A brush roller in a pool robot is driven from the ring gear inside the track wheel, and this pinion links the two. The ring has 74 internal teeth, module 1.5, 20°, profile shift 0.3, roots at a radius of 57.75, and lies 45 mm from the roller's axis. The roller must turn 74/14 times as fast as the wheel.

The roller's shaft ends in a hexagon, 11 across flats and 11 long, which narrows by 0.6° a side; there is a hole in its end for a 3.5 mm screw. Take the shoulder at the foot of the hexagon as datum: the ring's teeth run from 1.5 to 18.5 outward, then the wheel's web follows. The gaps between the ring's teeth narrow toward the web by 0.9° a side at the pitch circle, and the pinion's teeth must taper the same way to bear along their width. Normal speed is 132 rpm. If the brush jams, the full 1.5 N m of the motor arrives here. Gritty pool water, no grease, 40,000 a year.

The ratio fixes 14 teeth, and running wet without grease suggests moulded acetal. I make the teeth 13.5 wide; 12 of that meshes with the ring. A jam puts 1.5 / 0.0105 = 143 N on a tooth, about 24 MPa with a form factor of 0.33.

The hexagonal socket is 11.15 across and 11 deep, with the same 0.6° taper as the shaft, so the pinion slides on by hand and the mould's core draws out. Its corners reach 12.9 across; the tooth roots are 18.2, which leaves 2.6 of wall at the thinnest place.

A floor of 2.5 closes the socket, with a 3.9 hole for the screw. The screw only keeps the pinion on; the flats carry the torque. With nothing projecting from either face, it stops 5 short of the wheel's web, where a screw head has room.

The part in build123d (millimetres):

```python
"""Roller pinion."""

import math
from build123d import *

DRAFT = 1
FINE_DRAFT = 0.6
CLEAR = 3.9
MODULE = 1.5
PINION_TEETH = 14
SHIFT = 0.3
BACKLASH = 0.25
PINION_W = 13.5
HEX = 11
HEX_L = 11
FOOT = (Align.CENTER, Align.CENTER, Align.MIN)
CUT = Mode.SUBTRACT


def lean(height, draft=DRAFT):
    return height * math.tan(math.radians(draft))


def polar(radius, angle):
    return radius * math.cos(math.radians(angle)), radius * math.sin(math.radians(angle))


def up(z, spots=((0, 0),)):
    return [Pos(x, y, z) for x, y in spots]


def posts(places, d, height, draft=DRAFT, mode=Mode.ADD):
    """Round posts or pockets, d across at each place and narrowing along its Z."""
    with Locations(*places):
        if draft:
            Cone(d / 2, d / 2 - lean(height, draft), height, align=FOOT, mode=mode)
        else:
            Cylinder(d / 2, height, align=FOOT, mode=mode)


def holes(places, d, depth):
    posts(places, d, depth, 0, CUT)


def toothed(teeth, flank, z):
    """A wheel's outline with a tooth on X; flank holds two or three (radius, half thickness in degrees) from root to tip."""
    with BuildSketch(Plane.XY.offset(z)) as shape:
        edges, side = [], Edge.make_three_point_arc if len(flank) == 3 else Edge.make_line
        for k in range(teeth):
            rise, fall = ([polar(r, 360 * k / teeth + way * half) for r, half in flank[::-way]] for way in (-1, 1))
            tip = Edge.make_three_point_arc(rise[-1], polar(flank[-1][0], 360 * k / teeth), fall[0])
            root = Edge.make_three_point_arc(fall[-1], polar(flank[0][0], 360 * (k + 0.5) / teeth), polar(flank[0][0], 360 * (k + 1) / teeth - flank[0][1]))
            edges += [side(*rise), tip, side(*fall), root]
        add(Face(Wire(edges)))
    return shape.sketch


def involute(teeth, root, tip, thicker, z, inset=0):
    """Involute teeth of 20 degrees with the profile shift, thicker by so much at the pitch circle."""
    alpha = math.radians(20)
    base, inv = MODULE * teeth / 2 * math.cos(alpha), lambda angle: math.tan(angle) - angle
    half = lambda r: math.degrees((math.pi / 2 + 2 * SHIFT * math.tan(alpha) + (thicker - 2.2 * inset) / MODULE) / teeth + inv(alpha) - inv(math.acos(min(base / r, 1))))
    return toothed(teeth, [(r - inset, half(r)) for r in (root, (root + tip) / 2, tip)], z)


def hexagon(across, z=0):
    with BuildSketch(Plane.XY.offset(z)) as shape:
        RegularPolygon(across / 2, 6, major_radius=False)
    return shape.sketch


def hex_socket():
    """Takes the roller hub's hexagon, and the screw that holds it."""
    extrude(hexagon(HEX + 0.15), HEX_L, taper=FINE_DRAFT, mode=CUT)
    holes(up(0), CLEAR, PINION_W)


def pinion_teeth(z):
    pitch_r = MODULE * PINION_TEETH / 2
    teeth = PINION_TEETH, pitch_r - MODULE * (1.25 - SHIFT), pitch_r + MODULE * (0.95 + SHIFT), -BACKLASH / 2
    loft([involute(*teeth, z + rise, lean(rise, FINE_DRAFT)) for rise in (0, PINION_W)], ruled=True)


with BuildPart() as pinion:
    pinion_teeth(0)
    hex_socket()

result = pinion.part
```
